Four of these pegs, two a rail, locate a pair of server rails in the rear rack posts, so the yearly number is 400,000. Each is held in a reamed hole 5 mm in diameter and 9 mm deep in a zinc block, and must fit posts with either 9.5 mm square or 7.1 mm round holes, in sheet up to 2.5 mm thick. The fitter feeds it in from the front of the rack, 600 mm or more away and without tools; a drawn-out server can load it with 65 N across its axis.

One peg has to suit two kinds of hole, so it is stepped. A 9.2 mm step, ending 5.5 mm from the block, fills the square hole. A 6.5 mm nose runs on to 15 mm and enters the round one, with the step's end resting on the post. The nose is long and chamfered because the fitter has to find the hole from a distance.

Behind the step a neck 8.4 mm in diameter and 2.7 mm long takes the post's sheet. Under load the edge of a square hole settles into it, and the step then keeps the peg from backing out.

In a round hole the load acts about 6.75 mm from the block: 65 × 6.75 / 12.3 = 36 MPa in the 5 mm shank. Soft C10C wire is strong enough, and it suits cold heading. The shank is knurled to 5.06 mm and pressed 8 mm into the block. The peg is nickel plated.

The model, in CadQuery:

```python
"""Rear peg."""

import cadquery as cq

PEG_STEP, PEG_NOSE, PEG_BORE, PEG_SHANK = 9.2, 6.5, 3, 5
PEG_NECK, POST_ROOM = 8.4, 2.7  # the edge of a square hole settles behind the step; for posts to 2.6 thick
REAR_PEG = (5.5, 15)
PEG_GRIP = 8
PEG_TIGHT = 0.06
BORE_DEPTH = 3.5


def peg_head(step, length):
    """Rack 19: the step fills a square hole, the nose a round one. From the shoulder's rim to the axis."""
    neck, big, small, bore = PEG_NECK / 2, PEG_STEP / 2, PEG_NOSE / 2, PEG_BORE / 2
    return [(neck, 0), (neck, POST_ROOM), (big, POST_ROOM), (big, step - 0.4), (big - 0.4, step), (small, step),
            (small, length - 1.4), (small - 0.9, length), (bore, length), (bore, length - BORE_DEPTH), (0, length - BORE_DEPTH)]


def rear_peg_profile():
    shank = (PEG_SHANK + PEG_TIGHT) / 2  # knurled
    return [(0, -PEG_GRIP), (shank - 0.3, -PEG_GRIP), (shank, 0.8 - PEG_GRIP), (shank, 0), *peg_head(*REAR_PEG)]


profile = rear_peg_profile()

result = cq.Workplane("XZ").polyline(profile).close().revolve(360, (0, 0, 0), (0, 1, 0))
```
